Three servo motors stand out behind a robot's elbow. One side needs a shield against knocks, for people in a cleanroom who wipe the machine down by hand. Measure from the elbow pivot: x forward, z up, y sideways.

- Two bosses with M10 threads end at y 200, at (x −235, z 120) and (−140, 84).
- The motors fill x −180 to 75 and z 185 to 441; the nearest one reaches y 191.
- From x 75 forward the gearbox stands out to y 216.
- Somebody may lean on the upper edge with 300 N.
- It must be safe to touch and match the white machine.
- 150 a year.

Both fixings lie below the motors, so the guard is a plate that stands up from its lower edge. With the bosses already at y 200, 9 mm outside the nearest motor, it can stay flat: one laser cut and no bends.

It is mild steel S235, painted white, 8 mm thick. A push of 300 N at the upper front corner, some 450 mm from the nearest section clear of the bosses, bends that section, about 230 mm wide, with roughly 55 MPa. The plate weighs about 7.6 kg.

The outline runs from x −326 to 62, which leaves 13 mm to the gearbox, and up to z 506, above the highest motor. A large radius rounds off the upper rear corner, and the lower front is cut away where there is no motor to cover. Two 11 mm holes take the M10 screws. All outer edges are broken by 0.3 mm for the hand.

The model, in build123d:

```python
"""Motor guard, drawn flat: x is the brief's x, and y is its z. The outer face lies on z = 0, at the brief's y 208, and the face on the bosses on z = 8, at y 200."""

import math
from collections import namedtuple
from build123d import *

PITCH = {3: 0.5, 4: 0.7, 5: 0.8, 6: 1, 8: 1.25, 10: 1.5, 12: 1.75, 16: 2, 20: 2.5}
CLEAR = {3: 3.4, 4: 4.5, 5: 5.5, 6: 6.6, 8: 9, 10: 11, 12: 13.5, 16: 17.5, 20: 22}
DRILL_POINT = {"tap": 140, "ream": 118}  # blind holes are reamed in a jig, after a twist drill
AXES = {"X": Vector(1, 0, 0), "Y": Vector(0, 1, 0), "Z": Vector(0, 0, 1)}


def sign(up):
    return 1 if up[0] == "+" else -1


def on(up, level, at=(0, 0), spin=0):
    """The place on a face, with z out of it."""
    point = list(at)
    point.insert("XYZ".index(up[1]), level)
    return Plane(point, AXES["Y" if up[1] == "X" else "X"], AXES[up[1]] * sign(up)).location * Rot(0, 0, spin)


def pilot_hole(cut):
    """Diameter and full depth of the drill that goes before a tap or reamer."""
    if cut.kind == "tap":
        return round(cut.d - PITCH[cut.d] + 0.01, 1), cut.depth + (0 if cut.through else 2 * PITCH[cut.d])
    return cut.d - 0.3, cut.depth


def cutter(cut):
    """What a cut takes away at one place."""
    top, r = cut.stock + 0.2, cut.d / 2
    with BuildPart() as room:
        if cut.kind == "flat":
            w, h = (abs(b - a) for a, b in zip(*cut.at))
            with BuildSketch():
                if min(w, h) > cut.d + 0.01:
                    RectangleRounded(w, h, r)
                else:
                    SlotOverall(max(w, h), cut.d, rotation=90 * (h > w))
            extrude(amount=top)
        else:
            bottom = -cut.depth - 0.2 * cut.through
            side = [(r + cut.lead, top), (r + cut.lead, 0), (r, -cut.lead)] if cut.lead else [(r, top)]
            end = [(0, bottom)]
            if cut.kind in ("tap", "ream") and not cut.through:
                d, deep = pilot_hole(cut)
                point = d / 2 / math.tan(math.radians(DRILL_POINT[cut.kind] / 2))
                end = [(d / 2, bottom)] * (deep > cut.depth) + [(d / 2, -deep), (0, -deep - point)]
            with BuildSketch(Plane.XZ):
                Polygon((0, top), *side, (r, bottom), *end, align=None)
            revolve(axis=Axis.Z)
    return room.part


def machining(cuts):
    """All that the cuts take away."""
    rooms = []
    for cut in cuts.values():
        shape = cutter(cut)
        places = [[(a + b) / 2 for a, b in zip(*cut.at)]] if cut.kind == "flat" else cut.at
        rooms += [on(cut.up, cut.level, p) * shape for p in places]
    return rooms


GUARD_BOSSES = [(-235, 120), (-140, 84)]
Sheet = namedtuple("Sheet", "t corners holes bends cuts", defaults=((), (), None))  # holes: (x, y, d) or (x, y, w, h); bends: (x, angle), radius 1.5 t
BEND_K, EDGE_BREAK = 0.43, 0.3


def flat_pattern(sheet):
    with BuildSketch() as flat:
        if not isinstance(sheet.corners, list):
            add(sheet.corners)
        else:
            Polygon(*[c[:2] for c in sheet.corners], align=None)
            for c in sheet.corners:
                if len(c) > 2:
                    fillet(flat.vertices().sort_by_distance((*c[:2], 0))[0], c[2])
        for x, y, *size in sheet.holes:
            with Locations((x, y)):
                if len(size) > 1:
                    RectangleRounded(*size, 3, mode=Mode.SUBTRACT)
                else:
                    Circle(size[0] / 2, mode=Mode.SUBTRACT)
    return flat.face()


def allowance(t, angle):
    return math.radians(abs(angle)) * (1.5 + BEND_K) * t


def folded(sheet):
    """The flat pattern, thickened, and folded at each bend line."""
    flat, t, place, start = flat_pattern(sheet), sheet.t, Location(), -3000
    with BuildPart() as piece:
        for x, angle in [*sheet.bends, (3000, 0)]:
            end = x - allowance(t, angle) / 2
            leg = Solid.extrude((flat & Face.make_rect(end - start, 6000, Plane(((start + end) / 2, 0, 0)))).face(), (0, 0, t))
            add(place * leg)
            if angle:
                hinge = Vector(end, 0, 2.5 * t if angle > 0 else -1.5 * t)
                add(place * Solid.revolve(leg.faces().sort_by(Axis.X)[-1], abs(angle), Axis(hinge, (0, -angle, 0))))
                place, start = place * Pos(hinge) * Rot(0, -angle, 0) * Pos(-hinge) * Pos(-allowance(t, angle), 0, 0), end + allowance(t, angle)
        if sheet.cuts:
            add(machining(sheet.cuts), mode=Mode.SUBTRACT)
    return piece.part


def holes(places, d):
    return [(*p, d) for p in places]


MOTOR_GUARD = Sheet(8, [(-300, 96, 20), (-120, 52, 24), (-70, 160, 20), (62, 160, 10), (62, 508, 10), (-150, 470, 330), (-330, 250, 60)], holes(GUARD_BOSSES, CLEAR[10]))
sheet = MOTOR_GUARD

with BuildPart() as piece:
    add(folded(sheet))
    skin = piece.faces().filter_by(lambda face: all(abs(edge.length - sheet.t) > 0.001 for edge in face.edges()))
    rims = [edge for face in skin for edge in face.outer_wire().edges()]
    chamfer([edge for edge in rims if rims.count(edge) == 1], EDGE_BREAK)

result = piece.part
```
